- What it does: forms the dark, pointed nose under the front of a toy aircraft's body, and passes the front screw's clamping force.
- Measured in mm from the craft's centre, x aft, z up.
- Below: a round eye, 5.6 across, with its face at z 0.9, x -61; a 1.7 screw comes up through it.
- Above: the body's boss on the same axis, 3.5 across at its foot, which ends at z 1.9.
- The body's level rim lies at z 6, from x -73 to -57. Its half width is 0.8 at x -73, 2.6 at -67 and 4.1 at -60. From x -57 the rim slopes down to z 2.3 at x -52.
- It is the first thing to hit a wall if the guard gives way.
- Make 100,000 a year, in a colour that contrasts with the body, unpainted.

The boss and the eye leave exactly 1 mm between them at x -61. A cup with a 1 mm floor fills that gap, so the screw clamps the nose as well as the body. Its 4 mm room takes the 3.5 mm boss, and a 1.9 mm hole passes the screw.

The piece is moulded in black ABS, which needs no paint and cements to the body. It is a shell, open below, with walls of about 1 mm, so the mould opens straight up and down. The tip, ahead of x -78, is solid and up to 2 mm thick under the steps, twice the wall. Just behind it the stud fills the room, and from the end of its core at z 1.9 to the step at z 4.65 the plastic is 2.75 mm thick. Both places set last and may show a sink. A shelf at z 6 follows the body's rim with 0.2 mm to spare at each side.

Ahead of the rim, five steps, 1.6 mm long and 0.85 mm apart in height, lead toward the tip at x -82.8. A small stud under the tip is cored out from below, which thins the lump there but leaves some of it above the core. The gate sits on the rear wall, which the body hides.

CAD program (build123d, mm):

```python
"""Nose."""

import math
from functools import cache
from build123d import *

DRAFT = 0.7
DECK = 0.9
FUSELAGE = [(-73, 1.6, 7), (-67, 3.4, 9.1), (-60, 4.9, 11.2), (-45, 7.1, 14.5), (-30, 9.3, 17.3), (-15, 10.9, 19.2), (0, 11.6, 19.9),
            (20, 11.1, 19.2), (39, 9.3, 17.4), (55, 7.6, 14.4), (67, 5.6, 11.4), (75, 3.2, 8.9)]          # x, half width, height
NOSE_SEAT = 6
NOSE = [(-82.8, 1, 1.6, 0.6, 2.2), (-72, 4, 4.6, 3.1, 6.9), (-60.4, 6.4, 5.6, 5.1, 8.4), (-57, 6.6, 4.6, 5.7, 6), (-52, 6.5, 1.7, 6.2, 2.3)]   # x, half width, shoulder, top's half width, top
NOSE_STEPS, NOSE_STEP = 5, (1.6, 0.85)
CHIN_AT, CHIN_FOOT = -76.6, -0.5             # the stud under its tip
CLEAR = 1.9
BOSS_D = 3.6
END_SCREW = 61
EYE_D = 5.6
CUP_FLOOR = DECK + 1


def both_sides(half):
    """A whole outline from its half at +y."""
    return [(x, -y) for x, y in half] + half[::-1]


def prism(outline, z0, z1, taper=0):
    with BuildPart() as p:
        with BuildSketch(Plane.XY.offset(z0)):
            Polygon(*outline, align=None)
        extrude(amount=abs(z1 - z0), dir=(0, 0, math.copysign(1, z1 - z0)), taper=taper)
    return p.part


def slab(profile, half):
    """A side view (x, z), drawn out to both sides."""
    with BuildPart() as p:
        with BuildSketch(Plane.XZ):
            Polygon(*profile, align=None)
        extrude(amount=half, both=True)
    return p.part


def post(x, y, d, z0, z1, draft=DRAFT):
    """A round boss or hole of diameter d at z0 that narrows toward z1."""
    high, plane = abs(z1 - z0), Plane((x, y, z0), z_dir=(0, 0, z1 - z0))
    if not draft:
        return Solid.make_cylinder(d / 2, high, plane)
    return Solid.make_cone(d / 2, d / 2 - high * math.tan(math.radians(draft)), high, plane)


def nose_body(rows, foot=DECK):
    with BuildPart() as p:
        for x, half, shoulder, top_half, top in rows:
            with BuildSketch(Plane.YZ.offset(x)):
                side = [(half, foot), (half - 0.05 * (shoulder - foot), shoulder), (top_half, top)]
                Polygon(*side, *[(-y, z) for y, z in side[::-1]], align=None)
        loft(ruled=True)
    return p.part


def nose_room(more=0):
    return nose_body([(x, half + more, shoulder + more, top_half + more, top + more) for x, half, shoulder, top_half, top in
                      [(-78, 1.2, 1.5, 0.8, 1.9), (-72, 3, 4, 2.3, 4.8), (-60.4, 5.4, 4.4, 4.9, 5), (-57.4, 5.6, 4.2, 5, 4.9), (-53.6, 5.5, 1.5, 5.3, 2.1)]], DECK - 0.5 - more)


def cup(x, top):
    # The cup that stands on a frame's eye, and the room in it for the canopy's boss
    return post(x, 0, EYE_D + 0.2, top, DECK), [post(x, 0, BOSS_D + 0.4, top + 1, CUP_FLOOR), post(x, 0, CLEAR, DECK, CUP_FLOOR, 0)]


@cache
def make_nose():
    seat = [(x, half * math.sqrt(1 - (NOSE_SEAT / high) ** 2) + 0.2) for x, half, high in FUSELAGE[:4]]
    run, fall = NOSE_STEP
    stairs = [(FUSELAGE[0][0] - 0.1 - (k + j) * run, NOSE_SEAT - 0.5 - k * fall) for k in range(NOSE_STEPS) for j in (0, 1)]
    with BuildPart() as p:
        add(nose_body(NOSE))
        add(nose_room(), mode=Mode.SUBTRACT)
        add(prism(both_sides([(seat[0][0] - 0.2, seat[0][1]), *seat[1:]]), NOSE_SEAT, 12), mode=Mode.SUBTRACT)
        add(slab(stairs + [(stairs[-1][0], 12), (stairs[0][0], 12)], 5) & prism(both_sides([(stairs[-1][0], 0.35), (stairs[0][0], 2.1)]), 0, 12), mode=Mode.SUBTRACT)
        add(post(CHIN_AT, 0, BOSS_D, NOSE_SEAT, CHIN_FOOT) & (nose_room(0.2) + post(CHIN_AT, 0, 2 * BOSS_D, CHIN_FOOT, DECK, 0)))
        add(post(CHIN_AT, 0, BOSS_D / 2, CHIN_FOOT, DECK + 1), mode=Mode.SUBTRACT)
        body, holes = cup(-END_SCREW, NOSE_SEAT - 0.5)
        add(body)
        add(holes, mode=Mode.SUBTRACT)
    return p.part


result = make_nose()
```
